- The front of this glove box is upright to a sill and then leans back. The part is the upright at the left end of the front, between base and sill.
- Heights are from the bench. A lower corner block ends at 25 mm and an upper, angled one starts at 278 mm. Both are 20 mm wide across the post and send legs 18 mm long, 17.08 mm across, into it.
- Front pane and left side pane, at right angles: 3 mm thick, 3 to 6 mm behind their outer faces, with edges 23 mm from the post's other outer face. Each edge sits in a conductive rubber channel, 10 mm deep, squeezed from 6.6 to 6 mm wide.
- The front pane's grip turns 90° at both ends. The side pane's grip turns 90° at the bottom, but at the top runs straight on into the angled block, which has its own.
- The lid's catches pull outward and 35° upward, about 333 mm above the bench: 118 N, half on this side.
- Static drains through it. -20 to +70 °C; 300 a year.

Two panes, two plugged ends and an earth path ask for a conducting tube with grooves along two sides. Extruding it in 6063-T6 makes all that in one section, which is then sawn to 253 mm.

The tube is 20 mm square with 1.5 mm walls, so that the legs press into its 17 mm bore and the faces stay flush. Both grooves are 6 mm wide and 10 mm deep, to squeeze the rubber and cover its flanks.

The ends of the lips differ. At three of the four groove ends they are cut at 45°, where the grip turns a right angle. At the top of the side groove they are left square, to butt against the lips of the angled block. A 45° cut there would leave a gap in the seal's support.

Suppose the post stood alone, without the panes to brace it. The level part of the catches' 59 N, 48 N at 308 mm above its lower end, would stress the tube to 48 x 308 / 637 = 23 MPa. The alloy yields at roughly 170 MPa.

CAD program (build123d, mm):

```python
"""Left front post, lying along x with its upper end at -x.

The origin is on its outer edge at mid-length, 151.5 mm above the bench; y points to the back of the box and z to the right.
"""

from math import cos, radians, sin, tan
from build123d import *

BASE = 5
SILL_Z, LEAN = 305, 35
TUBE, WALL, LIP, GROOVE, EDGE_R = 20, 1.5, 10, 6, 1.5
SQUARE = (90, TUBE)
SILL = (180 - LEAN, 27)


def outline(form, inset=0, depth=TUBE):
    """A bar's tube: the outer edge at the origin, the first flank along x."""
    angle, flank = form
    mitre, far, deep = 1 / tan(radians(angle / 2)), flank - inset, depth - inset
    first = [(inset * mitre, inset), (far, inset), (far, deep)]
    bend = [(deep * mitre, deep), second_flank(form, far, deep)] if form != SQUARE else []
    return [*first, *bend, second_flank(form, far, inset)]


def second_flank(form, along, deep):
    a = radians(form[0])
    return along * cos(a) + deep * sin(a), along * sin(a) - deep * cos(a)


PLAIN = (SQUARE, SQUARE)  # a groove between two square corners
FRONT_POST_L = SILL_Z - SILL[1] - BASE - TUBE
length = FRONT_POST_L
grooves = [(SILL, SQUARE), PLAIN]
holes = ()
form = SQUARE

angle, flank = form
with BuildPart() as piece:
    with BuildSketch(Plane.YZ) as section:
        Polygon(*outline(form), align=None)
        fillet(section.vertices().sort_by_distance((0, 0, 0))[0], EDGE_R)
        Polygon(*outline(form, WALL), align=None, mode=Mode.SUBTRACT)
    extrude(amount=length / 2, both=True)
    for plane, inward, corners in zip((Plane.XY, Plane.XY.rotated((angle, 0, 0))), (1, -1), grooves):
        start, end = (length / 2 - LIP * (corner == SQUARE) for corner in corners)
        with BuildSketch(plane, plane.offset(inward * (WALL + GROOVE))):
            Polygon((-length / 2, flank), (length / 2, flank), (end, flank + LIP), (-start, flank + LIP), align=None)
        extrude(amount=inward * WALL)
    for place, d, sink in holes:
        with Locations(place):
            if sink:
                CounterSinkHole(d / 2, d / 2 + sink, WALL, 90)
            else:
                Hole(d / 2, WALL)

result = piece.part
```
